On a knee-testing machine, a bar stands out at right angles from the side of a 25 mm square slide and carries the plate that backs the shin pad. The plate's flat is 50 mm wide along the bar, and its middle lies 126.5 mm from the slide's face. The leg pushes and pulls there with up to 1.96 kN, across the bar, and reverses at every stroke. The same bar also carries other pads, and for these it must slide into sockets with a 25.4 mm square opening, 70 mm deep, where a knob clamps it. Patients and staff touch it, and it is wiped with disinfectant. 1,500 a year.

The socket settles the outside: 25 mm square, with 0.4 mm of play. The load then settles the wall. At the slide's face the bending moment is 1.96 kN x 126.5 mm = 248 N m. Tube of 25 x 25 x 4 mm has a section modulus of about 1,830 mm³, which gives 135 MPa. A 2.5 mm wall would see about 183 MPa, too much for a welded root whose load reverses at every stroke.

I take drawn S355 tube with 5 mm corners and saw it square at both ends. The end on the slide is then bevelled all round and welded right through the wall, also where it overhangs the slide's rounded corners, and the weld's toes are ground before plating. The load needs this: 135 MPa each way is a swing of 270 MPa, under which a plain fillet weld soon cracks at its root. Even the ground weld, of fatigue class 80, lasts only about 2 million x (80/270)³ = 52,000 swings at full load, so it must be checked for cracks at every service. It needs no holes, as the knob's tip clamps on the plain wall.

A length of 200 mm runs about 48 mm past the plate's flat, behind the pad, and leaves 130 mm outside a socket for the other pads. Chrome plating stands up to disinfectant and to the knobs.

CAD program (FreeCAD, mm):

```python
"""Cuff bar."""

import FreeCAD as App
import Part
from FreeCAD import Vector

KNEE_SLIDE = (25, 25, 4, 5)
CUFF_BAR_L = 200


def rounded_bar(w, h, r, length):
    box = Part.makeBox(w, h, length, Vector(-w / 2, -h / 2, 0))
    corners = [e for e in box.Edges if e.BoundBox.ZLength > length / 2]
    return box.makeFillet(r, corners)


def tube(section, length):
    """A box tube up from z = 0."""
    w, h, wall, r = section
    outer = rounded_bar(w, h, r, length)
    inner = rounded_bar(w - 2 * wall, h - 2 * wall, r - wall, length)
    return outer.cut(inner)


section = KNEE_SLIDE
length = CUFF_BAR_L

bar = tube(section, length)

result = bar
Part.show(result)
```
